The wearer of a prosthetic leg presses this to free the lock. It screws onto the lock's shuttle. Datum: the shuttle's shoulder, with distances outward along its axis. From the shoulder an M5 x 0.8 stud stands out 7 mm. The housing's bore round it is 12 mm wide; at 4.5 mm it opens into a pocket 15 mm wide. The housing's rims, above and below, stand at 13 mm, and the button must not reach them, or a flat knock would open the lock. A finger must still find it and push it in by 1.8 mm, against some 25 N, without touching the pocket's floor. Hands may be wet or gloved, the weather anything from -10 to 45 °C. 150 a year.

The rims at 13 mm settle the length: 12 mm leaves the button 1 mm below them. The pocket settles the head: 14 mm across, with 0.5 mm of room all round and as much area for a gloved finger as fits.

Behind the 5 mm head, a stem of 11.6 mm runs freely in the 12 mm bore. The head's underside then stands 2.5 mm off the pocket's floor, so after the 1.8 mm stroke 0.7 mm remains and the button never bottoms.

The thread is tapped 8.3 mm deep for the 7 mm stud, so the button seats on the shoulder and not on the stud's end. The push goes into that shoulder, and the thread only keeps the button on.

At 25 N strength hardly matters. PA6 is warm to the touch, doesn't corrode and turns from rod in minutes; a mould would never pay for 150. The outer edge is rounded by 1.5 mm.

The part in CadQuery (millimetres):

```python
"""Release button. On the inner side of the leg, sunk in the housing's waist"""

import math
import cadquery as cq

STUD_D = 5
STUD_PITCH = 0.8
BUTTON_D, BUTTON_L, BUTTON_EDGE, BUTTON_DEPTH = 14, 12, 1.5, 8.3  # it ends below the rims of the waist, which guard it
BUTTON_STEM = 11.6
BUTTON_HEAD_L = 5
RUN_OUT = 1.6  # pitches of plain hole under a blind thread


def tap_drill(d, pitch):
    return math.ceil(round(10 * (d - pitch), 6)) / 10


def blind_thread(d, pitch, depth):
    """A tapped hole from z = 0 up, with the drilled run-out beyond it."""
    return (
        cq.Workplane("XY")
        .circle(d / 2)
        .extrude(depth)
        .faces(">Z")
        .workplane()
        .circle(tap_drill(d, pitch) / 2)
        .extrude(RUN_OUT * pitch)
    )


head = BUTTON_L - BUTTON_HEAD_L
button = (
    cq.Workplane("XY")
    .circle(BUTTON_STEM / 2)
    .extrude(head)
    .faces(">Z")
    .workplane()
    .circle(BUTTON_D / 2)
    .extrude(BUTTON_HEAD_L)
    .faces(">Z")
    .edges()
    .fillet(BUTTON_EDGE)
    .cut(blind_thread(STUD_D, STUD_PITCH, BUTTON_DEPTH))
)

result = button
```
